- The gripping surface at the end of each finger of a small teaching robot. It must hold cards, blocks and odd shapes without scratching them.
- Finger end: a stack of three plates, each 2 thick, which the cap binds together; 6.5 wide, 6 high, tip rounded in plan. It enters 16.5 deep. On each side a barb, 0.4 high, lies 4.5 to 7.5 in from the cap's mouth.
- The two fingers face each other, each leaning 12° inward. At the end of the closing stroke their centre lines are 12 apart at the caps' mouths. The caps must have met by then, with some squeeze left.
- Grip: 12 N near closed, 75 N at worst.
- No glue; teachers replace worn caps by hand.
- 4,000 a year.

Soft, replaceable and held without glue points to a stretched sleeve, so the cap is injection-moulded in TPE. Its pocket is 5.9 x 5.4 mm, 0.6 mm smaller than the finger each way. It grips by its own tension, and the barbs bite into it.

Outside, the cap swells from 9.5 mm wide at the mouth to 12 mm and tapers to 4.5 mm at the tip. The swell puts about 3 mm of rubber where the fingers press, and makes the caps touch before the stroke ends. The narrow tip gets between parts that lie close together. Beyond the finger's end there are another 3 mm, which soften a bump on the desk.

The section is a rounded rectangle throughout, so the mould parts at the widest line. The pocket has no undercut, and the soft cap is stripped off its core.

The model, in CadQuery:

```python
"""Finger cap."""

import cadquery as cq

THICK = 2  # of each plate in the finger
FINGER_PLATES = 3
FINGER_W = 6.5
FINGER_TIP = 19.5
CAP_START, CAP_GRIP = 3, 0.6  # the soft cap is stretched over the plates
CAP_ROWS = [(0, 9.5, 9), (6, 12, 10.2), (13, 11.5, 10), (17.5, 9, 8.4), (19.5, 4.5, 4.2)]  # along, wide, high


def cap_pocket():
    return (
        cq.Workplane("XY")
        .box(
            FINGER_W - CAP_GRIP,
            FINGER_PLATES * THICK - CAP_GRIP,
            FINGER_TIP - CAP_START,
            centered=(True, True, False),
        )
        .edges("|Y and >Z")
        .fillet(FINGER_W / 2 - CAP_GRIP)
    )


def cap_outside():
    rows = []
    for z, wide, high in CAP_ROWS:
        row = cq.Face.makePlane(high, wide, (0, 0, z))
        rows.append(row.fillet2D(0.38 * high, row.Vertices()).outerWire())
    return cq.Workplane(obj=cq.Solid.makeLoft(rows))


result = cap_outside().cut(cap_pocket())
```
